- The fixed catch for a lever latch that holds a robot's removable rear panel; one on each side.
- Datum: the inner face of a 3 mm side plate, and a 3.4 mm hole in it.
- An M3 × 8 screw comes through that hole from outside.
- The latch's steel claw is 6 mm wide. It works from 4.5 to 10.5 mm inside the plate and bears 3 mm from the hole's axis.
- The claw slides on and off at each battery change.
- Pull: up to 50 N, square to the keeper's axis, when someone tugs at the panel.
- Hands and cables pass close by.
- 100 a year.

A claw that bears 3 mm from the axis wants a round pin of 6 mm, which also needs no turning to the right angle when it is fitted. I make it 13 mm long, so it stands 2.5 mm past the claw, and break the free end with a 0.5 mm chamfer for the sake of hands and cables.

Steel rubs on it at every battery change, so it is 303 stainless, turned and tumbled, with no coating to wear off.

The M3 thread is 7 mm deep for a screw that enters 5. It hollows the pin where it bends most. There, 50 N at 7.5 mm gives 375 N·mm over 19.9 mm³, or 19 N/mm². The pin pries on its 3 mm rim and pulls the screw with 125 N, which an M3 holds easily.

CAD program (FreeCAD, mm):

```python
"""Latch keeper. The pin that a latch hooks behind"""

import FreeCAD as App
import Part
from FreeCAD import Vector

CORE = {3: 2.5, 4: 3.3, 5: 4.2}
PITCH = {2: 0.4, 3: 0.5, 4: 0.7, 5: 0.8, 8: 1.25}
LEAD_IN = 0.5
KEEPER_D = 6
KEEPER_L = 13
KEEPER_TAP = 7


def tapped_hole(thread, depth):
    """A blind tapped hole down from z = 0, drilled three pitches deeper than its thread."""
    drilled = depth + 3 * PITCH[thread]
    hole = Part.makeCylinder(thread / 2, depth, Vector(0, 0, -depth))
    core = Part.makeCylinder(CORE[thread] / 2, drilled, Vector(0, 0, -drilled))
    return hole.fuse(core).removeSplitter()


keeper = Part.makeCylinder(KEEPER_D / 2, KEEPER_L, Vector(0, 0, -KEEPER_L))
bottom_edge = min(keeper.Edges, key=lambda e: e.CenterOfMass.z)
keeper = keeper.makeChamfer(LEAD_IN, [bottom_edge])
keeper = keeper.cut(tapped_hole(3, KEEPER_TAP))

result = keeper
Part.show(result)
```
